On each side of a robot's ball-shaped head, three 3 mm ABS shells meet: the front and back halves, which part at y = 0, end at x 87 mm from the head's middle, and an ear pod begins 0.2 mm further out. This part sits hidden behind that round seam, stays with the front half, and keeps all three edges flush when the others are removed for service. At x 87 the shells' outer edge runs 72 mm above, below and behind the middle and about 78 mm ahead of it, curving inward toward the ear; a metal frame fills the head out to x ±80, only hand pressure acts on it, and 400 are needed a year for both sides.

The seam is a closed loop on a curved surface, so the part is a ring that follows the shells' inside. It reaches 4.5 mm to each side of the seam, from x 82.5 to 91.5, which supports both edges and stays 2.5 mm off the metal frame.

Such a ring is a slice of a dish. I vacuum form a shallow dish from ABS sheet and trim away rim and floor. The wall comes out 3 mm thick, as stiff as the shells it lines up, and ABS bonds to ABS. Its outside is the face that fits, so it forms against the tool, with 0.16 mm left for the bond.

The loop reaches further forward than back, but it is the same above and below the middle. Turned by half a turn about the front-to-rear axis, the left ring therefore fits the right side, and one tool makes all 400.

The model, in CadQuery:

```python
"""Cheek lip."""

import math
import cadquery as cq

WALL = 3
BOND = 0.16
CHEEK_X = 87
FACE_Y = -81
NAPE_Y = 109
HEAD = [  # from its middle toward the back, half width, half height, fullness
    (FACE_Y, 84, 66, 3.8), (-75, 90, 76, 3.2), (-62, 97, 89, 2.6), (-42, 105, 102, 2.25), (-20, 111, 111, 2.05), (0, 113, 113, 2),
    (25, 110, 110, 2), (50, 101, 101, 2), (72, 87, 87, 2), (90, 68, 68, 2), (102, 49, 49, 2), (NAPE_Y, 30, 30, 2)]
CHEEK_LIP = 4.5
FAR = 2000


def even(rows, count):
    """Rows at even steps, on curves that pass through the given ones and never overshoot them."""
    steps = [max(math.dist((a[0], a[1]), (b[0], b[1])), math.dist((a[0], a[2]), (b[0], b[2]))) for a, b in zip(rows, rows[1:])]
    rates = [[(v - u) / h for u, v in zip(a, b)] for a, b, h in zip(rows, rows[1:], steps)]
    slopes = [rates[0], *([2 * p * q / (p + q) if p * q > 0 else 0 for p, q in zip(a, b)] for a, b in zip(rates, rates[1:])), rates[-1]]
    out = []
    for i in range(count):
        s, k = i * sum(steps) / (count - 1), 0
        while k < len(steps) - 1 and s > steps[k]:
            s, k = s - steps[k], k + 1
        t, h = s / steps[k], steps[k]
        out.append([(1 + 2 * t) * (1 - t) ** 2 * a + t * (1 - t) ** 2 * h * p + t * t * (3 - 2 * t) * b + t * t * (t - 1) * h * q for a, b, p, q in zip(rows[k], rows[k + 1], slopes[k], slopes[k + 1])])
    return out


def ring(row, count=28):
    """Points round one section, so wide, so high and so full (2 an ellipse)."""
    y, width, height, n = row
    points = []
    for k in range(count):
        c, s = math.sin(2 * math.pi * k / count), -math.cos(2 * math.pi * k / count)
        size = (abs(c) ** n + abs(s) ** n) ** (1 / n)
        points.append(cq.Vector(width * c / size, y, height * s / size))
    return points


def body(rows, wall, count):
    """The room inside a smooth solid through the rows, a wall in from its skin."""
    rings = [ring(row) for row in even(rows, count)]
    inner = []
    for k, points in enumerate(rings):
        before, after = rings[max(k - 1, 0)], rings[min(k + 1, count - 1)]
        middle = sum(points, cq.Vector()) * (1 / len(points))
        normals = [(points[(i + 1) % len(points)] - points[i - 1]).cross(after[i] - before[i]).normalized() for i in range(len(points))]
        inward = math.copysign(wall, normals[0].dot(middle - points[0]))
        inner.append([p + n * inward for p, n in zip(points, normals)])
    for k in (0, -1):  # both ends are flat
        y = sum(p.y for p in inner[k]) / len(inner[k])
        inner[k] = [cq.Vector(p.x, y, p.z) for p in inner[k]]
    wires = [
        cq.Wire.assembleEdges([cq.Edge.makeSpline(points, periodic=True, parameters=list(range(len(points) + 1)))])
        for points in inner
    ]
    return cq.Workplane(obj=cq.Solid.makeLoft(wires))


def head_body(wall):
    first = HEAD[0]
    rows = [(first[0] - 3, first[1] - 5, first[2] - 7, first[3]), *HEAD, (NAPE_Y + 3, 14, 14, 2)]
    room = (
        cq.Workplane("XY")
        .box(2 * FAR, NAPE_Y - FACE_Y - 2 * wall, 2 * FAR)
        .translate((0, (FACE_Y + NAPE_Y) / 2, 0))
    )
    return body(rows, wall, 28).intersect(room)


def make_cheek_lip():  # a ring behind the ear pod's seam, which also lines up the head's halves
    slab = cq.Workplane("XY").box(2 * CHEEK_LIP, 2 * FAR, 2 * FAR).translate((CHEEK_X, 0, 0))
    return head_body(WALL + BOND).intersect(slab).cut(head_body(WALL + BOND + WALL))


result = make_cheek_lip()
```
